Inside the thumb of a prosthetic hand, a split gear case swings about a fixed output shaft and is also the thumb's bone. This piece is the half on the screw heads' side; the other half takes the threads of the 1.6 mm screws, whose heads are 3 mm wide. From the shaft's axis: 10 mm shaft bearings and a 15 mm wheel; a worm 10 mm to one side in 9 mm bearings, with 371 N of thrust; a motor 12 x 10 x 34 mm that starts at 13.3 mm. A hollow thumb tip slides over the far end and is held by one cross screw at 56 mm. The carrier's cheeks leave 14.4 mm for the whole case. A knock can put 31 N on the thumb's pad, 84 mm out, before the drive slips. It works in damp air, and 120 are made a year.

PA12 from the powder printer suits the crossing bores, and at this number no mould would pay. The half is 7 mm deep, so the closed case keeps 0.2 mm to each cheek.

Beyond the motor the case runs on as a tail, 10 mm high and 9 mm wide over both halves, to 61 mm from the axis. The tip slides onto it. At the tail's root a knock gives 31 N x 34 mm = 1.05 N m, and with 9 x 10² / 6 = 150 mm3 that is about 7 N/mm2 in the tail itself, far below the 45 at which PA12 yields. The wall it stands on, which closes the motor's room, is 2.95 mm thick. The tail's lower edge ends 1 mm short of the room's floor, and the knock presses there with 1.05 N m / 9.5 mm = 111 N; one on the thumb's back pulls as hard. Borne by that edge alone, 111 N x 0.52 mm = 58 N mm on 9 x 2.95² / 6 = 13 mm3 gives about 4 N/mm2. A wall of 0.95 mm, as thin as the motor's sides, would put the root 2 mm nearer the axis, and there 117 N x 0.52 mm = 61 N mm on 9 x 0.95² / 6 = 1.35 mm3 gives about 45 N/mm2, the yield itself; the sides take a share, but the sharp corner takes it back. So the motor's stem ends 50.3 mm from the axis. The other half's designer is asked to end its stem there too, and the tip's designer to make the socket for the stem 2 mm deeper, to the same 50.3 mm. The cross screw passes this half through a 1.8 mm hole and pulls tip and both halves together.

Two case screws close the gear end. Their heads sink in 3.3 mm recesses and leave 2.6 mm of plastic to clamp, and nothing stands out toward the cheek. A window near the motor's end lets its lead out.

The model, in CadQuery:

```python
"""Thumb cover."""

import math
import cadquery as cq

MODULE = 0.5
TEETH = 28
WORM_PITCH_D = 6
CENTRES = (MODULE * TEETH + WORM_PITCH_D) / 2
WORM_D = WORM_PITCH_D + 2 * MODULE
WORM_BEARING = (4, 9, 2.5)
HUB_BEARING = (6, 10, 3)
WORM_SHOULDER = 5.4
THRUST_BEARING = (4, 9, 4)
THRUST_WASHER = 1.2
WORM_SHIM = (6, 0.2)
THRUST_PLATE = (6, 1)
THRUST_FACE = WORM_SHOULDER + WORM_BEARING[2] + WORM_SHIM[1]
MOTOR_D = 12
MOTOR_FLATS = 10
MOTOR_FACE = -13.3
MOTOR_LONG = 34
HOUSING_HALF, CHAMBER_HALF, CHAMBER_R, STEM_TOP, STEM_BOTTOM, STEM_CORNER, STEM_WALL, STEM_CHAMFER = 7, 4.5, 7.7, -2.4, -16.3, 3.4, 3, 0.7  # the stem's end wall carries the tail
THUMB_PROFILE = ((0, 0, 9.6), (-12.5, 0.2, 2.8), (-9, -11.3, 5), (5.6, -11.3, 5), (9.6, -4, 2.8))
THUMB_SCREWS = ((9.7, -4), (-12, 0))
SCREW_SEAT = -2.6
PT_CLEAR = 1.8
PT_HEAD = 3
LEAD_D = 1.1
LEAD_WINDOW = (5.5, 2 * LEAD_D + 0.4, 4)
THUMB_TAIL = 56


def belt(plane, *circles):
    """The outline of a belt that runs anticlockwise round circles (x, y, radius)."""
    pairs = list(zip(circles, circles[1:] + circles[:1]))
    ways = [math.atan2(b[1] - a[1], b[0] - a[0]) - math.acos((a[2] - b[2]) / math.dist(a[:2], b[:2])) for a, b in pairs]

    def on(c, way):
        return c[0] + c[2] * math.cos(way), c[1] + c[2] * math.sin(way)

    path = plane.moveTo(*on(circles[0], ways[0]))
    for (a, b), way, following in zip(pairs, ways, ways[1:] + ways[:1]):
        middle = way + (following - way) % (2 * math.pi) / 2
        path = path.lineTo(*on(b, way)).threePointArc(on(b, middle), on(b, following))
    return path.close()


def oblong(x0, x1, y0, y1, z0, z1, radius):
    """A bar along X with rounded long edges."""
    return (
        cq.Workplane(origin=(x0, y0, z0))
        .box(x1 - x0, y1 - y0, z1 - z0, centered=False)
        .edges("|X")
        .fillet(radius)
    )


def rod(d, x0, x1):
    """A rod on the worm's axis."""
    return cq.Workplane("YZ", origin=(x0, 0, -CENTRES)).circle(d / 2).extrude(x1 - x0)


rear = MOTOR_FACE - MOTOR_LONG
stem_end = rear - STEM_WALL
bearing_end = WORM_SHOULDER + WORM_BEARING[2]
thrust_end = THRUST_FACE + THRUST_BEARING[2]

# The gear case with the stem in which the motor lies.
case = (
    belt(cq.Workplane("XZ", origin=(0, -HOUSING_HALF, 0)), *THUMB_PROFILE)
    .extrude(-2 * HOUSING_HALF)
    .faces("<Y or >Y")
    .edges()
    .fillet(3.2)
    .union(oblong(stem_end, THUMB_PROFILE[2][0], -HOUSING_HALF, HOUSING_HALF, STEM_BOTTOM, STEM_TOP, STEM_CORNER))
    .faces("<X")
    .edges()
    .chamfer(STEM_CHAMFER)
)

# The rooms for wheel, worm, bearings and motor.
case = case.cut(cq.Workplane("XZ").circle(CHAMBER_R).extrude(CHAMBER_HALF, both=True))
case = case.cut(cq.Workplane("XZ").circle(HUB_BEARING[1] / 2).extrude(10, both=True))
for d, x0, x1 in (
    (WORM_D + 0.7, -WORM_SHOULDER, WORM_SHOULDER),
    (WORM_BEARING[1], -thrust_end, 0.3 - WORM_SHOULDER),
    (WORM_BEARING[1], WORM_SHOULDER - 0.3, THRUST_FACE),
    (THRUST_BEARING[1] + 0.5, THRUST_WASHER - thrust_end, -bearing_end),
    (THRUST_BEARING[0] + 0.6, MOTOR_FACE, 0),
    (THRUST_PLATE[0] + 0.2, 0, THRUST_FACE + THRUST_PLATE[1]),
):
    case = case.cut(rod(d, x0, x1))

play = 0.04
motor_section = cq.Sketch().circle(MOTOR_D / 2 + play).rect(2 * MOTOR_D, MOTOR_FLATS + 2 * play, mode="i")
case = case.cut(
    cq.Workplane("YZ", origin=(rear - 0.05, 0, -CENTRES))
    .placeSketch(motor_section)
    .extrude(MOTOR_LONG + 0.05)
)

# The motor's lead comes out above.
case = case.cut(cq.Workplane(origin=(rear + 3.4, 0, 6.5 - CENTRES)).box(*LEAD_WINDOW))

case = case.cut(
    cq.Workplane("XZ", origin=(0, SCREW_SEAT, 0))
    .pushPoints(THUMB_SCREWS)
    .circle((PT_HEAD + 0.3) / 2)
    .extrude(10 + SCREW_SEAT)
)
case = case.cut(cq.Workplane("XZ").pushPoints(THUMB_SCREWS).circle(PT_CLEAR / 2).extrude(10))

# Its tail carries the thumb's tip.
case = case.union(oblong(-THUMB_TAIL - 5, stem_end, -4.5, 4.5, -14, -4, 1.5))
case = case.cut(cq.Workplane("XZ").center(-THUMB_TAIL, -9).circle(PT_CLEAR / 2).extrude(5))

# The cover is the half below y = 0.
result = case.cut(cq.Workplane().box(200, 20, 100, centered=(True, False, True)))
```
